This arm carries the diamond that trues a grinding wheel in place. It swings by hand about a pivot 69.5 mm above the wheel's axis and parallel to it, with the diamond at a radius of 55 mm.

Distances run outward from the face of the pivot's boss:

- A washer, 10.5 x 20 mm, fills 0 to 2 mm.
- The pivot's journal is 9.96 mm. Its 20 mm head has its underside at 23.75 mm.
- Under the head goes a disc spring 20 mm across. Pressed to 0.75 mm it gives 240 N, and its friction must hold the arm wherever it is left.
- The wheel is 100 mm across, and its rim can reach 7 mm.

The diamond sits in the end of an M10x1 rod, 64 mm long. It is fed 1 mm a turn and must then keep its setting. Abrasive dust is everywhere. We build 1,000 machines a year, with one arm each.

Grey iron, sand cast and parted in the middle of the arm, gives the shape; only the faces and holes are machined.

The arm lies from 8.5 to 26.5 mm off the boss, so it passes the furthest wheel rim with 1.5 mm to spare. Only its hub, 28 mm across, comes back to the washer. That lies 69.5 - 14 = 55.5 mm from the wheel's axis, outside the 50 mm rim.

A recess 21 mm wide and 3.5 mm deep takes the spring. It leaves 21 mm of hub, which is 23.75 less the washer's 2 and the spring's 0.75, so the spring is pressed to its right height. At a friction of 0.15 the washer alone holds 240 N x 0.15 x 7.6 mm = 0.27 N m. Arm and diamond weigh under 0.3 kg, which at 55 mm is at most 0.16 N m.

The diamond's thread runs through all 18 mm. An M5 hole from the tip takes a set screw that locks it. Between hub and tip is a 14 mm eye.

The model, in CadQuery:

```python
"""Dresser arm.

z is the pivot's axis and runs toward the machine. The face of the pivot's boss is at z = -86, and distances outward from it run toward -z.
"""

from math import acos, cos, degrees, radians, sin, tan
import cadquery as cq

DRAFT, CAST_DRAFT, CAST_R = tan(radians(1)), 1.5, 3
DRESSER_REACH, DRESSER_HUB_D, DRESSER_TIP_D, DRESSER_PIVOT_D, DRESSER_EYE_D, DRESSER_EYE_R = 55, 29, 25, 10, 14, 29
DRESSER_HUB_X = -88
DRESSER_ARM_X = (-112.5, -94.5)
DRESSER_SEAT_X = -109
DRESSER_SEAT_D = 21
ROD_D = 10


def polar(radius, angle, about=(0, 0)):
    return (about[0] + radius * cos(radians(angle)), about[1] + radius * sin(radians(angle)))


def dresser_arm_casting(stock=0):
    """Parted in the middle of the arm."""
    back, front = DRESSER_ARM_X
    flank = degrees(acos((DRESSER_HUB_D - DRESSER_TIP_D) / 2 / DRESSER_REACH))
    tip = (DRESSER_REACH, 0)
    arm = (
        cq.Workplane("XY", origin=(0, 0, (back + front) / 2))
        .moveTo(*polar(DRESSER_HUB_D / 2, flank))
        .threePointArc((-DRESSER_HUB_D / 2, 0), polar(DRESSER_HUB_D / 2, -flank))
        .lineTo(*polar(DRESSER_TIP_D / 2, -flank, tip))
        .threePointArc(polar(DRESSER_TIP_D / 2, 0, tip), polar(DRESSER_TIP_D / 2, flank, tip))
        .close()
        .extrude((front - back) / 2, both=True, taper=CAST_DRAFT)
        .faces("|Z")
        .edges()
        .fillet(1.5)
    )
    hub = DRESSER_HUB_D / 2 - 0.5
    boss = (
        cq.Workplane("XZ")
        .polyline([
            (0, front - 2),
            (hub, front - 2),
            (hub - (DRESSER_HUB_X + stock - front + 2) * 2 * DRAFT, DRESSER_HUB_X + stock),
            (0, DRESSER_HUB_X + stock),
        ])
        .close()
        .revolve(360, (0, 0), (0, 1))
    )
    # The root of the hub, where it stands on the flat of the arm
    return (
        arm.union(boss)
        .edges("%CIRCLE")
        .filter(lambda e: abs(e.Center().z - front) < 0.01 and e.radius() > DRESSER_TIP_D / 2)
        .fillet(CAST_R - 1)
    )


back, front = DRESSER_ARM_X
result = (
    dresser_arm_casting()
    .copyWorkplane(cq.Workplane("XY", origin=(0, 0, back)))
    .moveTo(0, 0).circle(DRESSER_PIVOT_D / 2).cutBlind(DRESSER_HUB_X - back)
    .moveTo(0, 0).circle(DRESSER_SEAT_D / 2).cutBlind(DRESSER_SEAT_X - back)
    .moveTo(DRESSER_EYE_R, 0).circle(DRESSER_EYE_D / 2).cutBlind(front - back)
    .moveTo(DRESSER_REACH, 0).circle(ROD_D / 2).cutBlind(front - back)
    .copyWorkplane(cq.Workplane("YZ", origin=(DRESSER_REACH, 0, (back + front) / 2)))
    .moveTo(0, 0).circle(5 / 2).cutBlind(DRESSER_TIP_D)
)
```
